Three cables hang in loops between a field machine's frame and a cabin that rises 700 mm. This part grips their fixed ends.

Requirements:
1. It sits on a steel cross member with a flat top, 100 mm wide with corners of 16 mm radius. Datum: the middle of its length, at its front face.
2. The cables pass upright, 60 mm ahead of that face, at 160, 120 and 85 mm to the right of the middle. These distances set the loops' radii.
3. They are held by glands with threads M25, M20 and M12, all of 1.5 pitch, screwed in from below. The hexagons are 30, 25 and 15 mm across flats.
4. Each gland may be tugged with 100 N.
5. A mast's fixing begins 233 mm from the middle.
6. Rain and dust. Four a year.

The cables barely load this part, so the gland threads decide its thickness. In 6 mm of S355 a 1.5 pitch gives four turns, and the glands need no nuts. Tugs of 100 N on all three, 76 mm ahead of the cross member's flat, bend the 150 mm wide plate with about 25 MPa.

It is laser-cut, tapped and welded down. It measures 150 × 140 mm: 50 mm lies over the cross member, past the rounded corner, and 90 mm stands out in front. That leaves 30 mm of plate beyond the gland centres.

The three holes lie in one line at the given distances. Between the corners of neighbouring hexagons at least 8 mm remains, which is enough to turn one gland at a time with a thin spanner. The plate ends 200 mm from the middle, clear of the mast's fixing. Its corners are rounded by 8 mm.

The part in OpenSCAD (millimetres):

```openscad
// Cable plate. The origin is level with the cross member's flat top, at the middle of its length and 50 mm ahead of its front face.
// x runs to the left, y to the rear and z up.

$fn = 96;

PANEL_GLANDS = [[25, 160], [20, 120], [12, 85]];
LOOP_Y = -10;
CABLE_PLATE = [-200, -50, -40, 100];
CABLE_PLATE_T = 6;
eps = 0.01;

module span(x0, x1, y0, y1, radius = 0) {
    offset(r = radius)
        offset(delta = -radius)
            translate([x0, y0])
                square([x1 - x0, y1 - y0]);
}

// A box between limits, its upright edges rounded.
module block(x0, x1, y0, y1, z0, z1, radius = 0) {
    translate([0, 0, z0])
        linear_extrude(height = z1 - z0)
            span(x0, x1, y0, y1, radius);
}

// Holes right through, along z.
module pierce(d, points) {
    for (p = points)
        translate([p[0], p[1], -eps])
            cylinder(d = d, h = CABLE_PLATE_T + 2 * eps);
}

difference() {
    block(CABLE_PLATE[0], CABLE_PLATE[1], CABLE_PLATE[2], CABLE_PLATE[3], 0, CABLE_PLATE_T, 8);
    for (gland = PANEL_GLANDS)
        pierce(gland[0], [[-gland[1], LOOP_Y]]);
}
```
